- Supports one side of the shoulder cap on top of a robot's column; the cap must show no screws.
- Datum: column axis and the top of the neck plate below; x outward, y along the plate's side, in mm.
- Neck plate: its edge is at x 64. M5 cap screws at x 55, y ±10 already clamp it to the column and can clamp this part too; heads are 8.5 across.
- Cap: a boss for a 3.5 mm thread-forming screw at x 77, y 0, its end 32.45 above the plate. The screw goes in from below.
- The cap's inside is at radius 91 at that height.
- Load: a 10 N push on the cap in any direction.
- Two per robot, 6,000 a year.

The screw enters from below and the boss lies 13 mm outside the neck plate's edge, so the bracket steps outward as it rises. It is a Z in 1.52 mm steel, 34 mm wide, laser-cut, bent twice and zinc plated.

The foot points inward and shares the two M5 screws that hold the plate, so it needs no fasteners of its own. Its wall stands at x 65, clear of their heads. The upper flange reaches out to x 84, inside the cap, with a 4 mm hole at x 77. A driver passes up beside the plate to reach it.

A sideways push of 10 N at the top bends the wall most: 10 × 31/(34 × 1.52²/6) = 24 MPa, which is low for this steel.

CAD program (FreeCAD, mm):

```python
"""Cap bracket. The origin is on the wall's inner face, level with the top of the upper flange: x 65 and 32.45 above the neck plate. Here x points inward."""

import FreeCAD as App
import Part
from FreeCAD import Vector

WALL = 3
RIM_Z = 25
CLEAR = {2: 2.4, 3: 3.4, 3.5: 4, 4: 4.5, 5: 5.5, 6: 6.6}  # clearance holes: ISO 273 medium, but 4 for the 3.5 thread-forming screw
SHEET_T, SHEET_R = 1.52, 1.6
CHASSIS_T = 6.35
CHASSIS_Z = RIM_Z + WALL
CHASSIS_TOP = CHASSIS_Z + CHASSIS_T
POST_L = 157.4
DECK_T = 4.76
DECK_Z = CHASSIS_TOP + POST_L
DECK_TOP = DECK_Z + DECK_T
UPRIGHT_X, UPRIGHT_W, UPRIGHT_D, UPRIGHT_L = 55, 20, 40, 780
FRAME_X = UPRIGHT_X + UPRIGHT_W / 2
CAP_FIX_X, CAP_FIX_Z = 77, 1012
NECK_PLATE_Z = DECK_TOP + UPRIGHT_L
PLATE_T = 3.04
NECK_PLATE_TOP = NECK_PLATE_Z + PLATE_T
CAP_BRACKET_W, CAP_BRACKET_H = 34, CAP_FIX_Z - NECK_PLATE_TOP - SHEET_T  # cap and neck both stand on the neck plate
CAP_BRACKET_PATH = [(17, -CAP_BRACKET_H), (0, -CAP_BRACKET_H), (0, 0), (-19, 0)]


def bends(shape, points):
    """The edges along Y through the (x, z) points."""
    return [e for e in shape.Edges if any(e.CenterOfMass.distanceToPoint(Vector(x, 0, z)) < 1e-3 for x, z in points)]


bottom = -CAP_BRACKET_H - SHEET_T
under = CAP_BRACKET_PATH
over = [(17, bottom), (-SHEET_T, bottom), (-SHEET_T, -SHEET_T), (-19, -SHEET_T)]

points = [Vector(x, -CAP_BRACKET_W / 2, z) for x, z in under + over[::-1]]
profile = Part.Face(Part.makePolygon(points + points[:1]))
bracket = profile.extrude(Vector(0, CAP_BRACKET_W, 0))
bracket = bracket.makeFillet(SHEET_R, bends(bracket, [under[1], over[2]]))
bracket = bracket.makeFillet(SHEET_R + SHEET_T, bends(bracket, [under[2], over[1]]))

holes = [(FRAME_X - CAP_FIX_X, 0, CLEAR[3.5])]
holes += [(FRAME_X - UPRIGHT_X, y, CLEAR[5]) for y in (-UPRIGHT_D / 4, UPRIGHT_D / 4)]
for x, y, diameter in holes:
    bracket = bracket.cut(Part.makeCylinder(diameter / 2, 2 - bottom, Vector(x, y, bottom - 1)))

result = bracket
Part.show(result)
```
